Body of a fan-less servo motor, between two end shields 308 mm apart. Datum: front end face and axis.

- Stator: steel, 125 mm across, from 37 to 236.5 mm; 70 N m peak torque; coil heads 121 mm across
- Both shields: 126 mm spigots, 8 mm long, with O-rings
- Front screws: eight M6 at (±42, ±57.5) and (±57.5, ±42); rear: four at (±57.5, ±42)
- 3 mm dowels: front (-47.4, -47.4), rear (-42, -57.5)
- Flange in front: 140 mm square, which the body may fill; M10 cap screws on a 112 mm square are reached from behind
- Connector on top, centred at 266.5 mm: foot 38 x 36, four M3 on a 16 mm square, 12 mm lead hole, M4 earth screw at x = +11.3 mm, on the left seen from the front
- Two M6 lifting eyes, 14 mm collars; motor 24 kg
- About 220 W to shed in 40 °C air; up to 135 °C
- 3,000 a year

The section hardly changes over 308 mm, so I extrude it in 6063-T6, which also conducts heat well, then saw, bore and mill it.

Six grooves a side, 3.5 wide and 4 deep, add about a quarter to the surface. They start 28.5 mm off the middle, where the round bore has fallen away from the flat side, so the wall round the bore is still thinnest in the middle. Beside the eyes' threads they leave 1.5 mm, but there the motor's 235 N puts under 2 N/mm² on 10 mm of thread. Corner channels of 8.5 mm radius let the 16 mm bolt heads and a key through.

Aluminium grows away from a steel stator by 0.0014 mm a kelvin. I bore the seat to 125.2 mm for epoxy set at 150 °C; the housing then shrinks onto the film and still grips at 110 °C. A 123.8 mm land in front stops the stack. Beyond the seat the bore opens to 126 mm for the spigots.

The connector's seat is milled 0.3 mm deep, for a flat, bare face under its O-ring. The shields' M6 threads are 17 mm deep, since aluminium is soft. The eyes screw into spot-faced shelves in the upper channels. Their rings stand across the axes of the two upper cap screws, so the eyes come out before those are driven, once the lower two hold the motor.

CAD program (CadQuery, mm):

```python
"""Housing. z = 0 on its front end face and runs rearward, y is up, x points left seen from the front.

Names that end in _AT, and the distances in EYES, count from the flange's front face, FLANGE_T further forward.
"""

import math
import cadquery as cq

STATOR_PLAY = 0.2
LEAD_IN = 0.5
PITCH = {2.5: 0.45, 3: 0.5, 4: 0.7, 5: 0.8, 6: 1, 8: 1.25}
FRAME = 140
FLANGE_T = 13
MOUNT_PITCH = 112
TIE_A, TIE_B = 42, 57.5  # places of the M6 screws
SPIGOT_D = 126
DOWEL_D, DOWEL_L, DOWEL_R, DOWEL_ANGLE = 3, 10, 67, 225
DOWEL_SEAT_D = DOWEL_D - 0.02
DOWEL_DEPTH = DOWEL_L / 2 + 1
HOUSING_END_AT = 321
HOUSING_L = HOUSING_END_AT - FLANGE_T
CHANNEL_R = 8.5  # room for the heads of the mounting bolts
GROOVES, GROOVE_W, GROOVE_DEPTH, FIN_R = (28.5, 36, 43), 3.5, 4, 0.8
RAW_BORE, TIE_THREAD = 123, 17  # the bore as extruded, and the depth of the M6 threads
STOP_D, STOP_L, RUN_OUT_D, RUN_OUT_L = 123.8, 3, 125.5, 3  # the land that the stator stops on, and the run-out of its honed seat
BOX_SINK, BOX_MARGIN, BOX_SEAT_R = 0.3, 1, 3.2  # the bare, milled seat of the connector body
EYE_X, EYE_SEAT_Y, EYE_SEAT_D, EYE_THREAD = 61.5, 47, 16, 12
EYES = ((-EYE_X, 51, 0), (EYE_X, 232, -30))  # side, distance, turn of the ring
STACK_AT, SHEETS, SHEET_T = 50, 570, 0.35  # thin sheet for 233 Hz: about 110 W of iron loss at full speed
STACK_L = SHEETS * SHEET_T  # the stack is measured under pressure and made up to this length, within a sheet
STACK_END_AT = STACK_AT + STACK_L
STATOR_OD = 125
BOX_AT = 279.5
BOX_L = 38
BOX_W = 36
FOOT_PITCH, LEAD_HOLE_D = 16, 12
EARTH_X = -11.3
TIES = [(i * a, j * b) for a, b in ((TIE_A, TIE_B), (TIE_B, TIE_A)) for i in (1, -1) for j in (1, -1)]
REAR_TIES = TIES[4:]


def polar(radius, angle):
    return radius * math.cos(math.radians(angle)), radius * math.sin(math.radians(angle))


FRONT_DOWEL, REAR_DOWEL = polar(DOWEL_R, DOWEL_ANGLE), (-TIE_A, -TIE_B)


def square_of(pitch):
    return [(i * pitch / 2, j * pitch / 2) for i, j in ((1, 1), (-1, 1), (-1, -1), (1, -1))]


def outline(corners):
    """A closed section through square corners (x, y, fillet radius)."""
    points = [cq.Vector(x, y) for x, y, _ in corners]
    section = cq.Workplane("XY")
    for i, (_, _, r) in enumerate(corners):
        corner = points[i]
        back = (points[i - 1] - corner).normalized()
        ahead = (points[(i + 1) % len(points)] - corner).normalized()
        start, end = corner + back * r, corner + ahead * r
        middle = corner + (back + ahead) * (r * (1 - math.sqrt(0.5)))
        section = section.lineTo(start.x, start.y) if i else section.moveTo(start.x, start.y)
        section = section.threePointArc((middle.x, middle.y), (end.x, end.y))
    return section.close()


def turned(corners):
    """A solid of revolution about z, from corners (radius, z)."""
    return cq.Workplane("XZ").polyline(corners).close().revolve(360, (0, 0, 0), (0, 1, 0))


def drilled(d, depth):
    """Section of a hole that goes down from z = 0 and ends in the drill's point."""
    return [(d / 2, -depth), (0, -depth - 0.3 * d), (0, 0)]


def drill_depth(d, thread):
    return thread + 2 * PITCH[d]


def tapped_hole(d, thread):
    """A blind tapped hole that goes down from z = 0."""
    core = d - PITCH[d]
    return turned([(d / 2, 0), (d / 2, -thread), (core / 2, -thread), *drilled(core, drill_depth(d, thread))])


def dowel_hole(d):
    return turned([(d / 2, 0), *drilled(d, DOWEL_DEPTH)])


def housing_corners():
    """Outside of the extrusion: grooved sides and corner channels."""
    half, edge = FRAME / 2, MOUNT_PITCH / 2 - CHANNEL_R
    side = [(edge, edge, CHANNEL_R), (edge, half, FIN_R)]
    for middle in (*GROOVES[::-1], *(-g for g in GROOVES)):
        a, b, floor = middle + GROOVE_W / 2, middle - GROOVE_W / 2, half - GROOVE_DEPTH
        side += [(a, half, FIN_R), (a, floor, 2 * FIN_R), (b, floor, 2 * FIN_R), (b, half, FIN_R)]
    side.append((-edge, half, FIN_R))
    return [(x * c - y * s, x * s + y * c, r) for c, s in ((1, 0), (0, 1), (-1, 0), (0, -1)) for x, y, r in side]


SEAT_D = STATOR_OD + STATOR_PLAY
STOP_Z, SEAT_END_Z = STACK_AT - FLANGE_T, STACK_END_AT - FLANGE_T + 1
FRONT_MOUTH_PROFILE = [(SPIGOT_D / 2 + LEAD_IN, 0), (SPIGOT_D / 2, 3 * LEAD_IN), (SPIGOT_D / 2, STOP_Z - STOP_L), (STOP_D / 2, STOP_Z - STOP_L), (STOP_D / 2, STOP_Z)]
RUN_OUT_PROFILE = [(RUN_OUT_D / 2, STOP_Z), (RUN_OUT_D / 2, STOP_Z + RUN_OUT_L), (SEAT_D / 2, STOP_Z + RUN_OUT_L)]
REAR_MOUTH_PROFILE = [(SPIGOT_D / 2 + LEAD_IN, HOUSING_L), (SPIGOT_D / 2, HOUSING_L - 3 * LEAD_IN), (SPIGOT_D / 2, SEAT_END_Z + 2), (SEAT_D / 2, SEAT_END_Z)]
BOX_SEAT = cq.Plane(origin=(0, FRAME / 2 - BOX_SINK, BOX_AT - FLANGE_T), xDir=(-1, 0, 0), normal=(0, 1, 0))
BOX_SEAT_SIZE = (BOX_L + 2 * BOX_MARGIN, BOX_W + 2 * BOX_MARGIN)

dowel, tie_hole = dowel_hole(DOWEL_SEAT_D), tapped_hole(6, TIE_THREAD)
eye_hole = tapped_hole(6, EYE_THREAD).union(cq.Workplane("XY").circle(EYE_SEAT_D / 2).extrude(EYE_SEAT_D))

housing = outline(housing_corners()).extrude(HOUSING_L)
housing = housing.cut(turned([(0, 0), *FRONT_MOUTH_PROFILE, *RUN_OUT_PROFILE, *REAR_MOUTH_PROFILE[::-1], (0, HOUSING_L)]))

for end, turn, ties, pin in ((0, 180, TIES, FRONT_DOWEL), (HOUSING_L, 0, REAR_TIES, REAR_DOWEL)):
    for x, y in ties:
        housing = housing.cut(tie_hole.rotate((0, 0, 0), (1, 0, 0), turn).translate((x, y, end)))
    housing = housing.cut(dowel.rotate((0, 0, 0), (1, 0, 0), turn).translate((*pin, end)))

housing = housing.cut(cq.Workplane(BOX_SEAT).rect(*BOX_SEAT_SIZE).extrude(BOX_SINK).edges("|Y").fillet(BOX_SEAT_R))
wall = (FRAME - RAW_BORE) / 2 + 1
housing = (
    housing.copyWorkplane(cq.Workplane(BOX_SEAT))
    .pushPoints([(0, 0)])
    .hole(LEAD_HOLE_D, wall)
    .pushPoints(square_of(FOOT_PITCH))
    .hole(3, wall)
    .pushPoints([(EARTH_X, 0)])
    .hole(4, wall)
)

for x, z, _ in EYES:
    housing = housing.cut(eye_hole.rotate((0, 0, 0), (1, 0, 0), -90).translate((x, EYE_SEAT_Y, z - FLANGE_T)))

result = housing
```
